The fixed internal gear of a small planetary gearbox also forms the middle of its casing. Please design it for 3,000 gearboxes a year.

Measure from the face towards the motor. An aluminium adapter lies against this face, and a steel output housing against the other, 15.5 mm away. Both are 52 mm round and centre on spigots, 40.96 mm across and 2 mm long, that enter the gear. Four M3 screws on a 47 mm circle, at 0, 90, 180 and 270°, pass through into the output housing. At 45° on that circle a 2 mm dowel crosses each joint; it slides in the neighbours and must stay in this part.

Three planets run inside: 36 teeth, module 0.4, 20°, axes 12 mm from the centre, from 3.1 to 12.9 mm. Peak torque on the gear is 3.6 N m, either way. Its outside is open to the workshop's air.

The planets' orbit and tooth count give 96 teeth here. Torque of 3.6 N m at the 19.2 mm pitch radius makes 188 N, shared by three planets, so 42CrMo4 needs no hardening after the teeth are cut.

The blank is turned from tube, 52 mm outside like its neighbours, and the teeth are broached straight through. Recesses of 41 mm take the spigots. They are wider than the teeth's 39.4 mm root, so the broach cuts only the 11.1 mm between them, enough for 9.8 mm planets. Each is 2.2 mm deep, 0.2 more than its spigot, so that the flat end faces meet.

Tooth tips are cut back to 37.7 mm, which leaves 0.14 mm to the planets' roots.

The 3.2 mm screw holes leave 0.9 mm of wall outside and 1.4 mm to the recesses. One 1.98 mm hole runs through and holds both dowels tight. Blackening gives the outside light protection without changing the fits.

The part in CadQuery (millimetres):

```python
"""Ring gear."""

import math
import cadquery as cq

EDGE = 0.3  # broken edge
CLEAR = {2.5: 2.7, 3: 3.2, 4: 4.3, 6: 6.6}
DOWEL_SEAT = 1.98
GEARBOX_D = 52
RING_L = 15.5
RING_SPIGOT_D = 41
RING_SPIGOT_H = 2
TIE_CIRCLE = 47
TIES = [(TIE_CIRCLE / 2 * i, TIE_CIRCLE / 2 * j) for i, j in ((1, 0), (0, 1), (-1, 0), (0, -1))]
RING_DOWEL = (TIE_CIRCLE / 2 * math.cos(math.radians(45)), TIE_CIRCLE / 2 * math.sin(math.radians(45)))
MODULE, SUN_Z, PLANET_Z, PRESSURE_ANGLE, BACKLASH = 0.4, 24, 36, 20, 0.03
RING_Z = SUN_Z + 2 * PLANET_Z


def polar(radius, degrees):
    return radius * math.cos(math.radians(degrees)), radius * math.sin(math.radians(degrees))


def chamfered(contour):
    """The contour as plain (diameter, z) points, its chamfers worked out."""
    points = []
    for k, (d, z, *size) in enumerate(contour):
        if not size:
            points.append((d, z))
            continue
        for other in (contour[k - 1], contour[(k + 1) % len(contour)]):
            share = size[0] / math.hypot((other[0] - d) / 2, other[1] - z)
            points.append((d + (other[0] - d) * share, z + (other[1] - z) * share))
    return points


def half_section(contour):
    return cq.Workplane("XZ").polyline([(d / 2, z) for d, z in chamfered(contour)]).close()


def gear_outline(teeth, tip, root, thinning, phase=0.0):
    """Involute teeth between those radii, the first one centred at the angle phase."""
    pitch = MODULE * teeth / 2
    base = pitch * math.cos(math.radians(PRESSURE_ANGLE))

    def involute(r):
        a = math.acos(base / r)
        return math.degrees(math.tan(a) - a)

    def half(r):
        return 90 / teeth - math.degrees(thinning / 2 / pitch) + involute(pitch) - involute(r)

    def flank(at, side):
        return [polar(r, at + side * half(r)) for r in (root, (root + tip) / 2, tip)]

    outline = cq.Workplane("XY")
    for k in range(teeth):
        at = phase + 360 * k / teeth
        rise, fall = flank(at, -1), flank(at, 1)[::-1]
        outline = outline.lineTo(*rise[0]) if k else outline.moveTo(*rise[0])
        outline = outline.threePointArc(*rise[1:]).lineTo(*fall[0]).threePointArc(*fall[1:])
    return outline.close()


RING_TIP_D = MODULE * (RING_Z - 1.8)


def ring_outline():
    return gear_outline(RING_Z, MODULE * (RING_Z / 2 + 1.25), RING_TIP_D / 2, -BACKLASH, 180 / RING_Z)


RING_BLANK = [(RING_SPIGOT_D, 0, EDGE), (GEARBOX_D, 0, EDGE), (GEARBOX_D, RING_L, EDGE), (RING_SPIGOT_D, RING_L, EDGE), (RING_SPIGOT_D, RING_L - RING_SPIGOT_H - 0.2),
              (RING_TIP_D - 0.1, RING_L - RING_SPIGOT_H - 0.2), (RING_TIP_D - 0.1, RING_SPIGOT_H + 0.2), (RING_SPIGOT_D, RING_SPIGOT_H + 0.2)]

result = (
    half_section(RING_BLANK)
    .revolve(360, (0, 0), (0, 1))
    .cut(ring_outline().extrude(RING_L))
    .faces(">Z")
    .workplane(origin=(0, 0, RING_L))
    .pushPoints(TIES)
    .hole(CLEAR[3])
    .pushPoints([RING_DOWEL])
    .hole(DOWEL_SEAT)
)
```
